Wanted: the link between a gearmotor's shaft and a wooden wheel on a tracked robot, four for the year's one machine.

All distances run outward from the gearbox's mounting face.
- The shaft is 14 mm in diameter from a 17 mm shoulder at 11 mm to its end at 33 mm. It has a 5 x 5 x 18 mm parallel key to DIN 6885 and an M5 thread in its end.
- The wheel's flat inner face is at 39 mm. It takes four M6 bolts on a 52 mm circle, with their heads on the gearbox's side.
- An M5 button screw with a 20 x 2 mm washer goes into the shaft's end, and must fit behind the wheel. Its key reaches it through a 6 mm hole in the wheel's centre.
- Fixed parts beside the shaft reach out to 13 mm, from 28 mm off the axis. Nearer the axis they reach 10.5 mm.

Peak torque is 10 N m, in both directions. The wheel must not work loose or rock, and must come off with hand tools.

Reversing torque rules out a set screw alone, since 10 N m at 7 mm radius is 1,430 N. The key takes it: on 13 x 2 mm of flank that is 55 MPa, which 6061 bears easily. So the hub is turned from aluminium bar, and the keyway is broached right through.

It is 28 mm long, from the shoulder to the wheel. A 66 mm flange, 16 mm thick, carries the four 6.6 mm bolt holes. The 28 mm boss behind it keeps the bolt heads about 6 mm clear of the fixed parts.

A recess in the wheel's face, 21 mm across and 5.5 mm deep, hides the end screw. Its floor lies 0.5 mm beyond the shaft's end, so the washer pulls the hub against the shoulder and not the shaft's tip. An M6 set screw in the boss then takes up the bore's play.

A V-groove round the flange removes about 40 g; the bolts cross it.

The model, in CadQuery:

```python
"""Hub. The face that lies on the wheel is z = 0, and z runs back toward the gearbox."""

from math import cos, radians, sin, tan
import cadquery as cq

CLEAR = {4: 4.5, 5: 5.5, 6: 6.6, 10: 10.5}
hub_d, hub_width, hub_boss_d, hub_boss_length = 66, 16, 28, 12
hub_groove_width, hub_groove_root, hub_groove_angle = 11, 42, 34
hub_bolt_circle, hub_bolts = 52, 4
hub_length = hub_width + hub_boss_length
set_screw_z = hub_width + hub_boss_length / 2
set_screw_angle = 135
hub_recess_d = 21
hub_recess = 5.5
key_size = 5
keyway_depth = 2.3
lead_in = 0.5
shaft_d = 14


def around(circle, count, angle=0):
    """Points on a pitch circle."""
    return [(circle / 2 * cos(a), circle / 2 * sin(a)) for a in (radians(angle + k * 360 / count) for k in range(count))]


hub_holes = around(hub_bolt_circle, hub_bolts)
hub_root_width = hub_groove_width - (hub_d - hub_groove_root) * tan(radians(hub_groove_angle / 2))

mid, rim, root = hub_width / 2, hub_d / 2, hub_groove_root / 2
section = [
    (shaft_d / 2, hub_recess), (hub_recess_d / 2, hub_recess), (hub_recess_d / 2, 0), (rim, 0),
    (rim, mid - hub_groove_width / 2), (root, mid - hub_root_width / 2),
    (root, mid + hub_root_width / 2), (rim, mid + hub_groove_width / 2), (rim, hub_width),
    (hub_boss_d / 2, hub_width),
    (hub_boss_d / 2, hub_length - lead_in), (hub_boss_d / 2 - lead_in, hub_length),
    (shaft_d / 2 + lead_in, hub_length), (shaft_d / 2, hub_length - lead_in),
]

keyway = cq.Workplane("XY").box(shaft_d / 2 + keyway_depth, key_size, hub_length, centered=(False, True, False))
bolt_holes = cq.Workplane("XY").pushPoints(hub_holes).circle(CLEAR[6] / 2).extrude(hub_length)
set_screw = (
    cq.Workplane("YZ", origin=(0, 0, set_screw_z))
    .circle(6 / 2)  # M6
    .extrude(hub_boss_d)
    .rotate((0, 0, 0), (0, 0, 1), set_screw_angle)
)

hub = (
    cq.Workplane("XZ")
    .polyline(section)
    .close()
    .revolve(360, (0, 0, 0), (0, 1, 0))
    .cut(keyway)
    .cut(bolt_holes)
    .cut(set_screw)
)

result = hub
```
